- Clamps a gearbox to a carriage from below. The gearbox is shifted up to 1 mm each way to set its pinion's backlash, and this part must go with it.
- Datum: gearbox axis and the underside of the carriage's 5 mm web, in mm.
- Four M5 × 25 screws come down through slots in the web, on a 70 circle (49.5 square), and reach 10 below it. They are turned from above, with no access from below.
- The gearbox's 50 mm pilot reaches 3 below the web.
- A pinion hub, 30 diameter, turns in the middle. Its teeth begin 28.5 below the web.
- Room: a recess 64 along the travel and 66 across, its corners rounded to a radius of 4.5.
- Load: 541 N sideways on the pinion, 42.5 below the gearbox's face.
- Yearly number: 500.

The screws need threads that move with the gearbox and cannot turn. Four loose nuts would need holding from below, where no tool reaches. One plate with four M5 threads solves both.

It is milled from 6061-T6 plate, 10 mm thick, so each screw uses its full 10 mm and ends flush. The pinion's side load tips the gearbox with 541 N × 42.5 mm = 23 N m, which adds 23 / (2 × 0.0495) = 230 N to each of two screws. That is little for M5 in aluminium.

The bored 50 mm seat fits over the 3 mm of pilot below the web, so the plate stays centred and its threads stay in line with the screws. A 0.5 mm chamfer leads it on. The bore also leaves the 30 mm hub plenty of air.

At 62 mm square the plate keeps 1 mm of room along the travel and 2 mm across, enough for the adjustment.

CAD program (build123d, mm):

```python
"""Gearbox flange. Lies under the carriage on the gearbox's pilot; the gearbox's screws draw it up, and it slides with the gearbox."""

import math
from build123d import *

LEAD_IN = 0.5
PILOT = 50
BOLT_CIRCLE = 70
BOLT_SQUARE = BOLT_CIRCLE / math.sqrt(2)
FLANGE_SIZE, FLANGE, FLANGE_CORNER = 62, 10, 4  # the sliding flange under the carriage


def row(count, pitch):
    return [(k - (count - 1) / 2) * pitch for k in range(count)]


def box_corners(x0, y0, x1, y1, radius=0):
    return [(x0, y0, radius), (x1, y0, radius), (x1, y1, radius), (x0, y1, radius)]


BOLTS = [(x, y) for x in row(2, BOLT_SQUARE) for y in row(2, BOLT_SQUARE)]
FLANGE_OUTLINE = box_corners(-FLANGE_SIZE / 2, -FLANGE_SIZE / 2, FLANGE_SIZE / 2, FLANGE_SIZE / 2, FLANGE_CORNER)


def outline(corners, plane=Plane.XY):
    """A sketch through corners (u, v, radius)."""
    with BuildSketch(plane) as sketch:
        with BuildLine():
            Polyline(*[c[:2] for c in corners], close=True)
        make_face()
        for radius in {c[2] for c in corners} - {0}:
            spots = [c[:2] for c in corners if c[2] == radius]
            fillet([v for v in sketch.vertices() if any(math.dist((v.X, v.Y), s) < 1e-4 for s in spots)], radius)
    return sketch.sketch


with BuildPart() as flange:
    extrude(outline(FLANGE_OUTLINE), FLANGE, dir=(0, 0, -1))
    Hole(PILOT / 2)
    chamfer(flange.faces().sort_by(Axis.Z)[-1].edges(), LEAD_IN)
    with Locations(*BOLTS):
        Hole(5 / 2)

result = flange.part
```
